This part fixes an arm's plastic upper link to its 8 mm shoulder shaft. Count from the front face of the shaft's bearing, whose inner ring is 10.6 mm across its edge. A lever lies flush with that face and turns independently. The shaft has a flat, 0.5 mm deep, centred at 4 mm, and ends at 14 mm. The link's back lies at 7 mm. It has a 12 mm bore, and four clearance holes for M3 screws and a 3 mm dowel's hole on a 19 mm circle: the dowel's on the link's centre line, on the side away from the elbow, and the screws' at 45 degrees to that line. A hardened 3 mm pin must also stand back from this part at 13.5 mm radius, a quarter turn clockwise from the dowel as seen from the front, and reach 5 mm into a slot in the lever, to limit the elbow to between 30 and 150 degrees. The shaft gives 0.7 N m at peak, and the link with its counterweight weighs about 0.7 kg. Make four a year.

Torque has to pass from a thin shaft into a plastic link, within 7 mm of depth behind it. A flanged hub turned from aluminium takes threads and pressed pins that plastic would not hold as well.

The flange is 33 mm across and 6 mm thick. That leaves 1.5 mm of metal outside the stop pin's hole, and room for an M3 set screw through the rim onto the shaft's flat. The flat lies square to the screw, so without friction it bears on the edge of the screw's 2 mm tip, 1 mm off the axis: at peak torque, with 0.7 / 0.001 = 700 N. With a screw 4 mm long, about 3 mm of thread in the aluminium holds some 0.5 x 3.14 x 3 x 3 x 200 = 2800 N.

A 10 mm nose, 1 mm long, touches only the bearing's inner ring and keeps the flange off the lever. In front, an 11.98 mm pilot, 7 mm long, centres the link.

Four tapped holes clamp the link, and a dowel hole clocks it to the stop pin. Both pin holes are reamed 0.02 mm under size for a press fit.

CAD program (OpenSCAD, mm):

```openscad
// Shoulder hub. Its axis is z, which points to the front; the bearing's front face lies at z = 30.

$fn = 96;
eps = 0.01;

SHOULDER_BEARING = [8, 16, 5, 10.6];  // 688
BREAK = 0.3;  // lead-in chamfer
SLIP = 0.01;
PRESS_ALUMINIUM = 0.02;
DOWEL_D = 3;
DOWEL_IN_METAL = DOWEL_D - PRESS_ALUMINIUM;
ELBOW_RANGE = [30, 150];
ELBOW_STOP_R = 13.5;
ELBOW_STOP_ANGLE = 180 - (ELBOW_RANGE[0] + ELBOW_RANGE[1]) / 2;
LINK_T = 12;
LAYER_PITCH = 19;
HEAD_LAYER = 5;
FOREARM_Y = HEAD_LAYER + LAYER_PITCH;
UPPER_Y = HEAD_LAYER + 2 * LAYER_PITCH;
HUB_D = 33;
HUB_NOSE_D = 10;
HUB_T = 6;
HUB_PILOT_D = 12;
HUB_PILOT_L = 7;
HUB_PCD = 19;
HUB_DOWEL = [-HUB_PCD / 2, 0];  // it clocks the upper link to the elbow's stop pin
LEVER_FACE = FOREARM_Y + LINK_T / 2;
UPPER_BACK = UPPER_Y - LINK_T / 2;
SHAFT_END = UPPER_BACK + HUB_PILOT_L;

ELBOW_PIN = ELBOW_STOP_R * [cos(ELBOW_STOP_ANGLE), sin(ELBOW_STOP_ANGLE)];
HUB_SCREW_Y = UPPER_BACK - HUB_T / 2;

// A close hole with its lead-in, down from z = 0.
module reamed(d, depth) {
    rotate_extrude()
        polygon([
            [0, -depth - eps],
            [d / 2, -depth - eps],
            [d / 2, -BREAK],
            [d / 2 + BREAK, 0],
            [d / 2 + BREAK, eps],
            [0, eps]
        ]);
}

// The turned half section, up the outside and down the bore, with its square outer edges chamfered.
module hub_section() {
    bore = SHOULDER_BEARING[0] / 2;
    nose = HUB_NOSE_D / 2;
    flange = HUB_D / 2;
    pilot = HUB_PILOT_D / 2 - SLIP;
    polygon([
        [nose - BREAK, LEVER_FACE],
        [nose, LEVER_FACE + BREAK],
        [nose, UPPER_BACK - HUB_T],
        [flange - BREAK, UPPER_BACK - HUB_T],
        [flange, UPPER_BACK - HUB_T + BREAK],
        [flange, UPPER_BACK - BREAK],
        [flange - BREAK, UPPER_BACK],
        [pilot, UPPER_BACK],
        [pilot, SHAFT_END - BREAK],
        [pilot - BREAK, SHAFT_END],
        [bore + BREAK, SHAFT_END],
        [bore, SHAFT_END - BREAK],
        [bore, LEVER_FACE + BREAK],
        [bore + BREAK, LEVER_FACE]
    ]);
}

module hub() {
    difference() {
        rotate_extrude() hub_section();

        for (angle = [45 : 90 : 315])
            rotate([0, 0, angle])
                translate([HUB_PCD / 2, 0, UPPER_BACK - HUB_T - eps])
                    cylinder(r = 1.5, h = HUB_T + 2 * eps);

        for (p = [ELBOW_PIN, HUB_DOWEL])
            translate([p[0], p[1], UPPER_BACK])
                reamed(DOWEL_IN_METAL, HUB_T);

        translate([0, 0, HUB_SCREW_Y])
            rotate([0, 90, 0])
                cylinder(r = 1.5, h = HUB_D);
    }
}

hub();
```
